Inside a toy arm, a steel shaft of 3 mm hexagon bar turns a 30-tooth crown gear of module 1 at 3 to 1 through this part, once at the elbow and once at the wrist, so 100,000 are needed a year. The crown's pitch plane lies 5 mm from the shaft's axis, and its teeth run from 14.3 to 17.5 mm from the crown's own axis; the shaft ends 15.0 mm from that axis at the elbow and 14.1 mm at the wrist. The same part must give the shaft its round bearing, in a 5.6 mm housing 12 to 14 mm behind the shaft's end at the elbow and a 5.8 mm one from 5 to 14 mm behind it at the wrist, and a slipping coupling limits the torque to about 40 mN m.

One pinion for both places must cover the crown's teeth from 0.7 mm beyond the shaft's end, at the elbow, to 3.4 mm behind it, at the wrist. A face of 5 mm, from 0.8 mm beyond to 4.2 mm behind, does so. The ratio gives 10 teeth. They carry 40 / 5 = 8 N, about 12 MPa over the 3.2 mm in mesh.

The 0.8 mm beyond the shaft is a closed floor. The shaft is pressed down to it, which sets the pinion's place without measuring. Only the last 5 mm of the bore grip, as the bar's corners bite in; the rest is a sliding fit, so a long press can't split the hub.

A hexagon can't run in a bearing, so a hub 10 mm long, tapering from 5.6 to 5.4 mm across, reaches back over it and turns in both housings. Moulded acetal serves as gear and journal in one piece.

The part in FreeCAD (millimetres):

```python
"""Arm pinion. z runs along the shaft toward the crown's axis, from the back of the teeth; the shaft ends at z = 4.2."""

import FreeCAD as App
import Part
from FreeCAD import Vector
from math import acos, cos, degrees, pi, radians, sin, sqrt, tan


def polar(radius, angle, about=Vector(0, 0, 0)):
    return about + Vector(radius * cos(radians(angle)), radius * sin(radians(angle)), 0)


DRAFT = 0.6
LEAD_IN = 0.3
PRESS = 0.04
HEX = 3
HEX_CLEAR = 1.9
HUB_R = 2.8
END_FLOOR = 0.8
COARSE = 1.0
PRESSURE_ANGLE = 20
PINION_Z = 10
PINION_WIDTH = 5
PINION_HUB = 10


def hexagon(flats, corner, z):
    """A hexagonal wire at height z, with rounded corners."""
    arcs = []
    for angle in range(0, 360, 60):
        centre = polar((flats - 2 * corner) / sqrt(3), angle, Vector(0, 0, z))
        arcs.append([polar(corner, angle + turn, centre) for turn in (-30, 0, 30)])
    edges = []
    for here, then in zip(arcs, arcs[1:] + arcs[:1]):
        edges.append(Part.Arc(*here).toShape())
        edges.append(Part.LineSegment(here[2], then[0]).toShape())
    return Part.Wire(edges)


def drafted(z0, z1):
    return abs(z1 - z0) * tan(radians(DRAFT))


def peg(radius, length):
    """A round peg down from z = 0 with a lead-in; the radius holds at the root."""
    slim, down = radius - drafted(0, -length), Vector(0, 0, -1)
    shank = Part.makeCone(radius, slim, length - LEAD_IN, Vector(0, 0, 0), down)
    lead_in = Part.makeCone(slim, slim - LEAD_IN, LEAD_IN, Vector(0, 0, LEAD_IN - length), down)
    return shank.fuse(lead_in)


def tight_hexagon(body, mouth, bottom, grip):
    """A bore for the hexagon bar, whose corners bite into it as a knurl does.

    A deep one is a sliding fit but for the grip at its bottom."""
    tight = Part.Face(hexagon(HEX - 2 * PRESS, 0.35, mouth)).extrude(Vector(0, 0, bottom - mouth))
    narrowing = drafted(mouth, bottom - grip)
    sliding = Part.makeLoft([
        hexagon(HEX + 0.02 + 2 * narrowing, 0.1, mouth),
        hexagon(HEX + 0.02, 0.1 - narrowing, bottom - grip),
    ], True, True)
    lead_in = Part.makeCone(HEX_CLEAR, HEX_CLEAR - 0.5, 0.5, Vector(0, 0, mouth))
    return body.cut(tight).cut(sliding).cut(lead_in)


def gear(teeth, module, addendum=1, dedendum=1.25, backlash=0.11):
    """Involute teeth, the first on +x; backlash in modules."""
    pitch = module * teeth / 2
    base, root = pitch * cos(radians(PRESSURE_ANGLE)), pitch - dedendum * module
    tip = pitch + module * addendum

    def involute(angle):
        return tan(angle) - angle

    def half(r):
        return degrees((pi / 2 - backlash) / teeth + involute(radians(PRESSURE_ANGLE)) - involute(acos(min(1, base / r))))

    flank, edges = (base, (base + tip) / 2, tip), []
    for middle in (360 * k / teeth for k in range(teeth)):
        rise = [polar(r, middle - half(r)) for r in flank]
        fall = [polar(r, middle + half(r)) for r in flank[::-1]]
        start, end = polar(root, middle - half(base)), polar(root, middle + half(base))
        following = polar(root, middle + 360 / teeth - half(base))
        edges += [
            Part.LineSegment(start, rise[0]).toShape(),
            Part.Arc(*rise).toShape(),
            Part.LineSegment(rise[2], fall[0]).toShape(),
            Part.Arc(*fall).toShape(),
            Part.LineSegment(fall[2], end).toShape(),
            Part.LineSegment(end, following).toShape(),
        ]
    return Part.Face(Part.Wire(edges))


pinion = gear(PINION_Z, COARSE).extrude(Vector(0, 0, PINION_WIDTH))
pinion = pinion.fuse(peg(HUB_R, PINION_HUB)).removeSplitter()
pinion = tight_hexagon(pinion, -PINION_HUB, PINION_WIDTH - END_FLOOR, grip=5)

result = pinion.removeSplitter()
Part.show(result)
```
